- One of two passive links that keep a crawler's camera head level while it rises by 65 degrees. An electric lead, 2 mm thick, and the hull's air must pass through it to the head.
- Pivots: 167 mm apart. y counts outward from the crawler's middle plane.
- Rear pivot: a 10 mm bush in the hull, its flange at y = 30.2, an O-ring behind it; a 10 x 1 circlip holds against y = 21.5.
- Front pivot: a 10 mm bush in the head, its face at y = 25.2, with an O-ring; an M3 screw tip at y = 14.5 keeps the link in. The head's inner room begins at y = 12.
- PTFE liners, 7 mm outside, sit in both pivots.
- A 1 mm cover, 9 mm wide, is to close the lead's way from outside.
- Room: another link 12 mm high runs 13 mm above when folded; a plate edge lies 7.25 mm below; a fixed lug stands at y = 36.
- Axial load: 320 N. Sewage, 10 m deep. 400 a year.

Any joint between link and pivot would be a leak path, so bar and both trunnions are milled in one piece from 316. The trunnions are polished for their O-rings.

The bar is 12 mm high and 5 mm thick, its ends 13 mm round. That clears the link above and leaves 0.7 mm to the lug. A channel 5 mm wide and 3 mm deep carries the lead, under a rebate for the cover. At the front a thicker neck steps inward, as the head is narrower than the hull.

Each trunnion is 9.95 mm, bored 7 mm. The load acts some 11 mm outside the middle of the front bush, and gives 320 x 11 / 73 mm³ = 48 MPa.

One groove takes the circlip, the other the keeper screw; under the latter 0.8 mm of wall remains. Cones of 30 degrees on the ends lead the O-rings on, and ramps of 15 and 25 degrees lift them out of the grooves.

CAD program (CadQuery, mm):

```python
"""Lower link. Its channel and hollow trunnions lead the hull's air to the head, and a lead that can be drawn out and renewed.
The rear pivot's axis is x = y = 0, and the front pivot lies at x = -167. z is the brief's y: it counts outward from the crawler's middle plane."""

import math
import cadquery as cq

ROOM_HALF = 21.5
LINK_L = 167
LINK_H = 12
LINK_END_R = 6.5
LINK_IN = 30.3
LOWER_T = 4
LINK_COVER_T = 1
LOWER_EDGE = 0.6
LINK_NECK, LINK_NECK_L, CHANNEL_W, CHANNEL_FLOOR, REBATE_W = 27, 32, 5, 1, 9  # cable channel and its cover's rebate
PIVOT_D = 10
PIVOT_BORE = 7
PIVOT_PLAY = 0.05
SEAL_LEAD_D = 9.1
TRUNNION_LEAD = 30
GLAND_T = 1.2
CORE_HALF = 24
NOSE_ROOM_HALF = 12
KEEPER_Y = 14.5


def tan(degrees):
    return math.tan(math.radians(degrees))


def disc(d, x, start, end):
    return cq.Workplane("XY", origin=(x, 0, start)).circle(d / 2).extrude(end - start)


def slot(width, start, end):
    """A slot from pivot to pivot, between two heights."""
    return cq.Workplane("XY", origin=(-LINK_L / 2, 0, start)).slot2D(LINK_L + width, width).extrude(end - start)


def half_section(x, *steps):
    """Revolves (diameter, z) about the upright axis at x."""
    points = [(d / 2, z) for d, z in steps]
    return cq.Workplane("XZ", origin=(x, 0, 0)).polyline(points).close().revolve(360, (0, 0), (0, 1))


HULL_TRUNNION, NOSE_TRUNNION, LINK_COLLAR = ROOM_HALF - 3.8, NOSE_ROOM_HALF - 0.5, CORE_HALF + GLAND_T + 0.1
LOWER_FACE = LINK_IN + LOWER_T + LINK_COVER_T
TRUNNIONS = [(-LINK_L, NOSE_TRUNNION, 8.6, KEEPER_Y - 1.6, KEEPER_Y + 1.35, 25), (0, HULL_TRUNNION, 9.6, ROOM_HALF - 1.2, ROOM_HALF - 0.1, 15)]

top, d = LINK_IN + LOWER_T, PIVOT_D - PIVOT_PLAY
half_h = LINK_H / 2
end_x = math.sqrt(LINK_END_R**2 - half_h**2)  # from a pivot to where its round end meets the bar

link = (
    cq.Workplane("XY", origin=(0, 0, LINK_IN))
    .moveTo(-LINK_L + end_x, -half_h)
    .lineTo(-end_x, -half_h)
    .threePointArc((LINK_END_R, 0), (-end_x, half_h))
    .lineTo(-LINK_L + end_x, half_h)
    .threePointArc((-LINK_L - LINK_END_R, 0), (-LINK_L + end_x, -half_h))
    .close()
    .extrude(LOWER_FACE - LINK_IN)
    .faces(">Z").edges().chamfer(LOWER_EDGE)
    .cut(slot(REBATE_W, top, LOWER_FACE))
)

neck = (
    cq.Workplane("XY", origin=(-LINK_L, 0, LINK_NECK))
    .box(LINK_NECK_L, LINK_H, LINK_IN - LINK_NECK, centered=(False, True, False))
)
link = link.union(neck).union(disc(2 * LINK_END_R, -LINK_L, LINK_COLLAR, LINK_IN))

for x, end, core, inner, outer, ramp in TRUNNIONS:
    link = link.union(half_section(
        x, (0, end), (SEAL_LEAD_D, end), (d, end + (d - SEAL_LEAD_D) / 2 / tan(TRUNNION_LEAD)), (d, inner), (core, inner), (core, outer),
        (d, outer + (d - core) / 2 / tan(ramp)), (d, LINK_IN), (0, LINK_IN)))

link = link.cut(slot(CHANNEL_W, LINK_IN + CHANNEL_FLOOR, top))
for x in (-LINK_L, 0):
    link = link.cut(disc(PIVOT_BORE, x, 0, top))

result = link
```
